- Holds a video antenna's SMA jack at the tail of a drone, pointing aft. 150 a year.
- Datum: midway between the two rear posts, on top of the floor plate.
- Posts: 5 mm across, 12.5 mm to each side, 25 mm high up to the top plate.
- On each post, a ring of another part, 8.6 mm across, already fills the lowest 3.5 mm.
- Jack: axis 17.5 mm up; thread 6.35 mm across and 11 mm long; hexagon 8 mm across flats at its front end; nut 1.8 mm thick. The antenna's plug needs 5.5 mm of thread behind the nut.
- The nut is tightened with a socket, and the jack must not turn with it.
- A transmitter ends 5.9 mm ahead of the posts. It reaches 11 mm up, so the jack's front end and cable pass above it.
- The antenna weighs 6 g and gets knocked in crashes.

The block needs a cross hole, two upright bores and a deep pocket, at low volume: a print in PETG. It is printed on its front face with the pocket upward.

Rigid plastic can't grip the posts, so the 5.2 mm bores only guide it. Two legs, 1.6 mm thick, reach down to the rings on the posts, and the top plate closes on the block's upper face. It is trapped without a screw of its own.

The jack goes in from the front through a 6.5 mm hole. A hexagonal seat, 8.3 mm across flats and 1 mm deep, keeps it from turning. The wall is 3.5 mm thick, so 2.5 mm remains under the hexagon. With the nut on, 11 - 2.5 - 1.8 = 6.7 mm of thread is left for the plug.

The pocket behind is 12 mm high and widens aft, so that a socket reaches the nut. About 1.5 mm of wall stays between it and the post bores. The front face stops 5 mm ahead of the posts, clear of the transmitter.

CAD program (build123d, mm):

```python
"""Tail block. Holds the antenna jack between the rear posts. The origin is midway between them on the body's underside, 10 mm above the top of the floor plate; +y points aft.
The heights among the constants (names in _Z) count from 12 mm below the top of the floor plate."""

from build123d import *

KEEL_Z = 3
KEEL_T = 2
ARM_T = 4
FLOOR_T = 3
POST_L = 25
ARM_Z = KEEL_Z + KEEL_T
FLOOR_Z = ARM_Z + ARM_T
DECK_Z = FLOOR_Z + FLOOR_T
TOP_Z = DECK_Z + POST_L
TAIL_POST_X, TAIL_POST_Y = 12.5, 83.5
SLEEVE_D = 5.2
BLOCK_Z, BLOCK_HALF, BLOCK_FRONT, BLOCK_REAR, BLOCK_WALL = 22, 17, 78.5, 90, 3.5
POCKET_H = 12  # room for a socket on the jack's nut
LEG_X, LEG_T, LEG_L = 9, 1.6, 6  # a rigid print can't grip the posts: two legs stand on the rings round them, and the top plate holds the block down
SMA_Z = 29.5
SMA_HOLE = 6.5
SMA_FLATS = 8
JACK_SEAT = 1  # depth of the hexagon that keeps the jack from turning
CLIP_T = 3.5


def both_sides(half):
    """Corners (x, y, radius) of one side, followed by their mirror images."""
    return half + [(-x, y, r) for x, y, r in reversed(half) if x]


def outline(corners, plane=Plane.XY):
    """A sketch through corners (x, y) or (x, y, radius)."""
    with BuildSketch(plane) as sketch:
        with BuildLine():
            FilletPolyline(*[c[:2] for c in corners], radius=[c[2] if len(c) > 2 else 0 for c in corners], close=True)
        make_face()
    return sketch.sketch


TAIL_POSTS = [(TAIL_POST_X, TAIL_POST_Y), (-TAIL_POST_X, TAIL_POST_Y)]

front, rear, height = BLOCK_FRONT - TAIL_POST_Y, BLOCK_REAR - TAIL_POST_Y, TOP_Z - BLOCK_Z
with BuildPart() as block:
    extrude(outline(both_sides([(BLOCK_HALF, front, 3), (BLOCK_HALF, rear, 5.5)])), height, dir=(0, 0, 1))
    fillet(block.edges().filter_by(Axis.Z, reverse=True), 1)
    with BuildSketch(Plane.XY.offset(2)):
        with Locations((LEG_X, front + LEG_L / 2), (-LEG_X, front + LEG_L / 2)):
            Rectangle(LEG_T, LEG_L)
    extrude(amount=DECK_Z + CLIP_T - BLOCK_Z - 2)
    extrude(outline(both_sides([(7.3, front + BLOCK_WALL, 0), (11.3, rear + 1, 0)]), Plane.XY.offset(SMA_Z - BLOCK_Z - POCKET_H / 2)), POCKET_H, dir=(0, 0, 1), mode=Mode.SUBTRACT)
    fillet(block.faces().sort_by(Axis.Y)[-1].inner_wires().edges(), 0.4)
    with BuildSketch(Plane.XZ.offset(-front)):
        with Locations((0, SMA_Z - BLOCK_Z)):
            RegularPolygon(SMA_FLATS / 2 + 0.15, 6, major_radius=False)
    extrude(amount=-JACK_SEAT, mode=Mode.SUBTRACT)
    with Locations([(x, 0) for x, _ in TAIL_POSTS]):
        Hole(SLEEVE_D / 2)
    with Locations(Pos(0, 0, SMA_Z - BLOCK_Z) * Rot(90, 0, 0)):
        Hole(SMA_HOLE / 2)

result = block.part
```
